An idler gear in a robot's elbow needs a fixed pin to run on. Datum: the face of the aluminium motor plate, z away from it, in mm. The plate has a reamed hole of 16, 19 deep. The gear turns on a double-row bearing of 12 x 28 x 12 that must sit at z 31 to 43. The gear's teeth span z 29 to 43, and from z 29 to 31 the gear is bored 24. The bearing's inner ring stands still and should slide on by hand, yet must not wander off. Both meshes push the same way, with 1,300 N in all at the bearing's middle when the motor peaks, in either direction. The room is greased and closed. Twenty a year.

The pin sticks out of a soft plate and is bent by 1,300 N at z 37, so the hold in the plate matters most. The shank is 16.06 mm across, pressed 18 mm deep, and a 22 mm collar stops it on the plate's face. There the moment is 1,300 x 0.037 = 48 N m, or 120 MPa in a 16 mm section, which plain C45 bears without hardening.

The collar ends at z 27, 2 mm short of the gear. From there a 16 mm neck passes through the gear's 24 mm bore to z 31 and forms the shoulder for the inner ring.

The bearing's seat is 11.99 mm, a sliding fit. A circlip groove begins at z 43, right behind the bearing, and the pin ends 3 mm further on.

It is turned, and shank and seat are ground in one holding so that the gear runs parallel to its mates.

The model, in CadQuery:

```python
"""Idler pin 4."""

import cadquery as cq

PRESS = 0.02
SLIP = 0.01  # play of a ball bearing's still ring, which slides, so that only the turning ring's fit takes from the clearance
SHAFT = 12
BALL_IDLER = (12, 28, 12, "double-row angular ball bearing 3001 C3")
CLIP_12 = dict(d=12, thick=1, groove=11.5, slot=1.1, lug=3.3, back=1.8, hole=1.7, gap=3.3, grams=0.5)
CLIP_END = 3  # an idler's pin stands so far out of its bearing
ELBOW_BACK = -175
GEAR_4_X = (-146, -132)
IDLER_SHANK = (16, 18)


def clip_groove(size, face, way=1):
    """(floor, low, high) of the groove whose circlip lies against this face, on the side that way points to."""
    return size["groove"], *sorted((face, face + way * size["slot"]))


GEAR_WIDE = GEAR_4_X[1] - GEAR_4_X[0]


def elbow_idler_pin(end):
    """Pressed into the motor plate, whose face is z = 0."""
    (d, deep), top = IDLER_SHANK, end - ELBOW_BACK
    shank, journal = (d + 3 * PRESS) / 2, (SHAFT - SLIP) / 2
    floor, low, high = clip_groove(CLIP_12, top)
    groove = (
        cq.Workplane("XY", origin=(0, 0, low))
        .circle(SHAFT)
        .circle(floor / 2)
        .extrude(high - low)
    )
    return (
        cq.Workplane("XZ")
        .polyline([
            (0, -deep), (shank, -deep), (shank, 0),
            (11, 0), (11, top - GEAR_WIDE - 2),
            (8, top - GEAR_WIDE - 2), (8, top - BALL_IDLER[2]),
            (journal, top - BALL_IDLER[2]), (journal, top + CLIP_END), (0, top + CLIP_END),
        ])
        .close()
        .revolve(360, (0, 0), (0, 1))
        .faces("<Z").edges().chamfer(0.8)
        .faces(">Z").edges().chamfer(0.5)
        .cut(groove)
    )


result = elbow_idler_pin(GEAR_4_X[1])
```
